Rear cover of an oil-filled gear case; it carries the input shaft.

- Datum: its sealing face, on the input axis; distances run rearward.
- Case rim: 122 x 158 mm, R25, centred 11.5 mm above the axis; the case's opening is 88 x 122 mm, centred 12 mm above the axis. From the rim's centre, with x to the right as seen from the case, ten M6 screws at (±55.5, 0 and ±42) and (±22, ±73), 4 mm dowels at (-48.5, -66) and (48.5, 66). A 1 mm gasket is to be squeezed to 0.8.
- Input shaft: two bearings 30 x 55 x 13, front faces at 13.7 and 44.2 mm, held both ways; behind them a seal 30 x 55 x 7. Peak loads 3.5 and 1.8 kN.
- Countershaft, 37 mm above: bearing 32 x 10, rear face at 10.2 mm, with 0.2 mm end play.
- Motor adapter: face at 43.2 mm, 63 mm bore, six M6 on a 75 mm circle, first at 30°.
- Oil is filled and drained here.

The two input bearings must be in line, so one 55 mm bore takes both and the seal. It is cut from the rear to a shoulder at 13.7 mm, and a circlip holds the rear bearing. The tube round this bore runs on as the 62.96 mm spigot that centres the adapter.

The countershaft's end play depends on how deep the cover sits. A land 3.5 mm wide inside the gasket therefore stands 0.8 mm proud and meets the case metal to metal. The countershaft's seat ends at 10.4 mm, which leaves the 0.2 mm.

One dowel enters a round hole, the other a slot that points at it, so the dowels' distance may scatter while the angle is held.

It is die-cast in A380 with walls of about 4 mm. The neck is cored between its six screw bosses to avoid thick metal. Two M10x1 plugs, high and low, sit on thickened pads.

The model, in CadQuery:

```python
"""Input cover.

The origin is the brief's datum. z points forward, into the case, so places to the rear are negative; y points up.
X_... are places along the whole gearmotor, forward positive. RIM_Y, RIM_SCREWS and RIM_DOWELS count from the output axis, 5 below the input axis.
"""

import math
import cadquery as cq

OUT_Z = 80  # output axis
IN_Z = 85  # motor and input axis
MID_Z = 122  # countershaft
X_CASE = -129  # case on gasket
GASKET_T = 0.8
X_COVER = X_CASE - GASKET_T
X_NECK = -173  # adapter on cover
WALL = 4  # die castings
STOCK = 0.5  # on cast faces that are machined
LEAD_IN = 0.5  # chamfer of seats, spigots and shaft steps
SEAT = 0.01  # a bearing's seat: k5 on a shaft, M7 in a case; a dowel's m6
SLIP = 0.04  # comes off a spigot or a sliding shaft
DOWEL_FLOAT, DOWEL_PLAY = 0.5, 0.03  # the slot that takes the first dowel of a pair: room each way along it, and width over the nominal
PITCH = {3: 0.5, 4: 0.7, 5: 0.8, 6: 1, 7: 0.75, 8: 1.25, 10: 1.5}
B6201 = (12, 32, 10)
B6006 = (30, 55, 13)
CLIP_55 = (58, 2, 2.15, 6.8, 5, 2.5)
RIM_DOWEL = (4, 10)
PLUG_D = 10
RIM_W, RIM_H, RIM_R, RIM_Y = 122, 158, 25, 16.5
COVER_RIM_T = 6
RIM_HOLE = 6.4
RIM_SCREWS = [(s * 55.5, RIM_Y + y) for s in (-1, 1) for y in (-42, 0, 42)] + [(s * 22, RIM_Y + y) for s in (-1, 1) for y in (-73, 73)]
RIM_DOWELS = [(-48.5, RIM_Y - 66), (48.5, RIM_Y + 66)]
RIM_DOWEL_DEPTH = 5
COVER_DOWEL_DEPTH = RIM_DOWEL[1] - RIM_DOWEL_DEPTH - GASKET_T + 0.5
RISE = IN_Z - OUT_Z
COVER_W, COVER_H, COVER_R, COVER_BACK = 97, 131, 11, -27
NECK_D, NECK_END = 90, X_NECK - X_COVER
NECK_PCD, NECK_SCREW, NECK_TAP_DEPTH, NECK_DRILL_DEPTH = 75, 6, 12, 15
COVER_SPIGOT_D, COVER_SPIGOT_END = 63, -69
LAND_W = 3.5  # a land inside the gasket meets the case, and sets squeeze and end play
IN_BEARING, IN_HOLE, IN_RELIEF, IN_BOSS_D = -143.5 - X_COVER, 32, 48, 63
END_BOSS_D, END_RELIEF = 38, 26  # for the countershaft's rear bearing
END_PLAY = 0.2  # of the countershaft, set by the choice of its shim
OIL_PLUGS = [(35, 63.5), (35, -42)]  # fill and drain
PLUG_PAD_D, PLUG_PAD_H, PLUG_SPOT, PLUG_SEAT = 20, 4, 16, COVER_BACK + 0.5
FIRST_M, FIRST_PINION, FIRST_WHEEL, FIRST_CENTRES, FIRST_SHIFT = 1, 14, 57, MID_Z - IN_Z, 0.35
FIRST_HELIX = math.degrees(math.acos(FIRST_M * (FIRST_PINION + FIRST_WHEEL) / (2 * FIRST_CENTRES)))
INPUT_GEAR = (FIRST_M, FIRST_PINION, FIRST_SHIFT, -FIRST_HELIX, 19)
FIRST_GEAR = (FIRST_M, FIRST_WHEEL, -FIRST_SHIFT, FIRST_HELIX, 16)
X_FIRST = -118
FIRST_WHEEL_L = 19
X_FIRST_WHEEL = X_FIRST + FIRST_GEAR[4] / 2  # its front face
SHIM = (12, 18, 1)  # DIN 988
PINION_END = INPUT_GEAR[4] / 2
X_INPUT = X_FIRST + PINION_END - INPUT_GEAR[4]
INPUT_STEPS = [(28, 16), (30 + SEAT, 13), (36, 17.5), (30 + SEAT, 26)]


def polar(diameter, angles):
    return [(diameter / 2 * math.cos(math.radians(a)), diameter / 2 * math.sin(math.radians(a))) for a in angles]


SIX = range(30, 360, 60)


def drafted(outline, start, end, angle, edge=0):
    """The outline raised from level start to level end, leaning in by angle, its far edge rounded."""
    solid = cq.Workplane(origin=(0, 0, start)).placeSketch(outline).extrude(end - start, taper=angle)
    if edge:
        solid = solid.faces(">Z" if end > start else "<Z").edges().fillet(edge)
    return solid


def drafted_core(outline, start, end, angle):
    """A core from level start to level end, leaning in by angle. Its outline is a function of the inset."""
    inset = abs(end - start) * math.tan(math.radians(angle))
    far = outline(inset).moved(cq.Location(cq.Vector(0, 0, end - start)))
    return cq.Workplane(origin=(0, 0, start)).placeSketch(outline(0), far).loft(ruled=True)


def disc(diameter, places=((0, 0),)):
    return cq.Sketch().push(list(places)).circle(diameter / 2).reset()


def rounded(width, height, radius, y):
    return cq.Sketch().push([(0, y)]).rect(width, height).reset().vertices().fillet(radius).reset()


def revolved(points):
    """A solid of revolution about z from (diameter, level) points."""
    return cq.Workplane("XZ").polyline([(d / 2, z) for d, z in points]).close().revolve(360, (0, 0, 0), (0, 1, 0))


def seat(diameter, mouth, floor, lead_in=LEAD_IN):
    """The room of a bore from its chamfered mouth to its floor."""
    way = math.copysign(1, floor - mouth)
    return revolved([(0, mouth), (diameter + 2 * lead_in, mouth), (diameter, mouth + way * lead_in), (diameter, floor), (0, floor)])


def drilled(diameter, mouth, floor, tap, tap_floor):
    """The room of a drilled hole with its 140 degree point, and of the thread in it."""
    way = math.copysign(1, floor - mouth)
    return revolved([(0, mouth), (tap, mouth), (tap, tap_floor), (diameter, tap_floor), (diameter, floor),
                     (0, floor + way * diameter / 2 * math.tan(math.radians(20)))])


def tap_drill(thread):
    return round(thread - PITCH[thread] + 0.01, 1)


def dowel_holes(diameter, dowels, depth):
    """A slot at the first of two dowels. It points at the second one's round hole, so their distance may scatter."""
    slot, hole = dowels
    width = diameter + DOWEL_PLAY
    angle = math.degrees(math.atan2(hole[1] - slot[1], hole[0] - slot[0]))
    return (
        cq.Workplane().pushPoints([slot]).slot2D(2 * DOWEL_FLOAT + width, width, angle).extrude(-depth)
        .union(cq.Workplane().pushPoints([hole]).circle(diameter / 2).extrude(-depth))
    )


def below(points):
    """Points of the case as the cover's origin, on the input axis, has them."""
    return [(x, y - RISE) for x, y in points]


END_BEARING = X_FIRST_WHEEL - FIRST_WHEEL_L - SHIM[2] - B6201[2] - END_PLAY - X_COVER


def cover_opening(y, grow=0):
    """The mouth of the cover's room; grown, the outline of its land and of the gasket's hole."""
    return rounded(COVER_W + 2 * (grow - WALL), COVER_H + 2 * (grow - WALL), COVER_R + grow - WALL, y)


def hollow(inset):
    """The room behind the countershaft's bearing, clear of the input boss."""
    return (
        cq.Sketch()
        .push([(0, FIRST_CENTRES)]).circle((END_RELIEF - 1) / 2 - inset).reset()
        .circle(IN_BOSS_D / 2 - 0.5 + inset, mode="s")
        .vertices("<Y").fillet(1.5 - inset).reset()
    )


def pocket(inset):
    """The pocket between the screw bosses at 30 and 90 degrees."""
    side = 10.5 / 2 + inset
    x, y = side, side * math.sqrt(3)
    corner = (x + NECK_D * math.cos(math.radians(30)), y + NECK_D / 2)
    return (
        cq.Sketch()
        .polygon([(x, y), corner, (x, y + NECK_D), (x, y)])
        .circle(NECK_D / 2 - 3 - inset, mode="i")
        .circle(COVER_SPIGOT_D / 2 + 1 + inset, mode="s")
        .vertices().fillet(1.2 - inset).reset()
    )


def cover_casting():
    middle, floor, boss_top, mid_y, land = RIM_Y - RISE, COVER_BACK + WALL, IN_BEARING + WALL, FIRST_CENTRES, GASKET_T + STOCK
    body_root = cq.selectors.BoxSelector(
        (-COVER_W / 2 - 1, middle - COVER_H / 2 - 1, -COVER_RIM_T - 0.1),
        (COVER_W / 2 + 1, middle + COVER_H / 2 + 1, -COVER_RIM_T + 0.1),
    )
    cover = (
        drafted(rounded(RIM_W, RIM_H, RIM_R, middle), STOCK, -COVER_RIM_T, 2, 1.5)
        .union(drafted(rounded(COVER_W, COVER_H, COVER_R, middle), -COVER_RIM_T, COVER_BACK, 1.5, 2))
        .edges(body_root).fillet(1)
        .union(drafted(disc(NECK_D + 0.8), COVER_BACK, NECK_END - STOCK, 1.5, 1))
        .union(drafted(disc(COVER_SPIGOT_D + 3 * STOCK), NECK_END - STOCK, COVER_SPIGOT_END - STOCK, 1))
    )
    # the inside
    cover = (
        cover
        .union(drafted(cover_opening(middle, LAND_W + STOCK), STOCK, land, 10))
        .cut(drafted(cover_opening(middle), land, floor, 2, 1.5))
        .union(drafted(disc(IN_BOSS_D), floor, boss_top, 3, 1))
        .union(drafted(disc(END_BOSS_D + 1.5, [(0, mid_y)]), floor, land, 2))
        .union(drafted(disc(PLUG_PAD_D, OIL_PLUGS), floor, floor + PLUG_PAD_H, 5, 1))
        .cut(drafted(disc(B6201[1] - STOCK, [(0, mid_y)]), land, END_BEARING + STOCK, 3))
        .cut(drafted(disc(END_RELIEF, [(0, mid_y)]), END_BEARING + STOCK, END_BEARING - 1, 8))
        .cut(drafted_core(hollow, END_BEARING - 1, floor - 0.5, 3))
        .cut(drafted(disc(B6006[1] - STOCK), COVER_SPIGOT_END - STOCK, IN_BEARING - STOCK, 0.75))
        .cut(drafted(disc(IN_RELIEF), IN_BEARING - STOCK, IN_BEARING + 1, 10))
        .cut(drafted(disc(IN_HOLE), IN_BEARING + 1, boss_top, 6))
    )
    # the neck is cored between the bosses of the adapter's screws
    core = drafted_core(pocket, NECK_END - STOCK, COVER_BACK + 1, 2)
    for angle in range(0, 360, 60):
        cover = cover.cut(core.rotate((0, 0, 0), (0, 0, 1), angle))
    return cover.cut(drafted(disc(tap_drill(NECK_SCREW) - 0.3, polar(NECK_PCD, SIX)), NECK_END - STOCK, NECK_END + NECK_DRILL_DEPTH + 2, 1.2))


IN_CLIP_LEVEL = X_INPUT - sum(length for _, length in INPUT_STEPS[:3]) - B6006[2] - X_COVER

spigot = COVER_SPIGOT_D - SLIP
gasket_seat = (
    cq.Workplane().circle(RIM_H).extrude(GASKET_T)
    .cut(cq.Workplane().placeSketch(cover_opening(RIM_Y - RISE, LAND_W)).extrude(GASKET_T))
)
cover = (
    cover_casting()
    .cut(cq.Workplane(origin=(0, 0, GASKET_T)).circle(RIM_H).extrude(5))
    .cut(gasket_seat)
    .cut(cq.Workplane().pushPoints(below(RIM_SCREWS)).circle(RIM_HOLE / 2).extrude(-(COVER_RIM_T + 2)))
    .cut(dowel_holes(RIM_DOWEL[0], below(RIM_DOWELS), COVER_DOWEL_DEPTH))
    .cut(seat(B6201[1], GASKET_T, END_BEARING).translate((0, FIRST_CENTRES, 0)))
    .cut(revolved([(0, COVER_SPIGOT_END), (spigot - 2 * LEAD_IN, COVER_SPIGOT_END), (spigot, COVER_SPIGOT_END + LEAD_IN), (spigot, NECK_END),
                   (RIM_W, NECK_END), (RIM_W, COVER_SPIGOT_END - 1), (0, COVER_SPIGOT_END - 1)]))
    .cut(seat(B6006[1], COVER_SPIGOT_END, IN_BEARING))
    .cut(cq.Workplane(origin=(0, 0, IN_CLIP_LEVEL)).circle(CLIP_55[0] / 2).extrude(-CLIP_55[2]))
)
screw_hole = drilled(tap_drill(NECK_SCREW), NECK_END, NECK_END + NECK_DRILL_DEPTH, NECK_SCREW, NECK_END + NECK_TAP_DEPTH)
for x, y in polar(NECK_PCD, SIX):
    cover = cover.cut(screw_hole.translate((x, y, 0)))
plug_seats = cq.Workplane(origin=(0, 0, PLUG_SEAT)).pushPoints(OIL_PLUGS)
cover = (
    cover
    .cut(plug_seats.circle(PLUG_SPOT / 2).extrude(-2))
    .cut(cq.Workplane(origin=(0, 0, PLUG_SEAT)).pushPoints(OIL_PLUGS).circle(PLUG_D / 2).extrude(WALL + PLUG_PAD_H))
)

result = cover
```
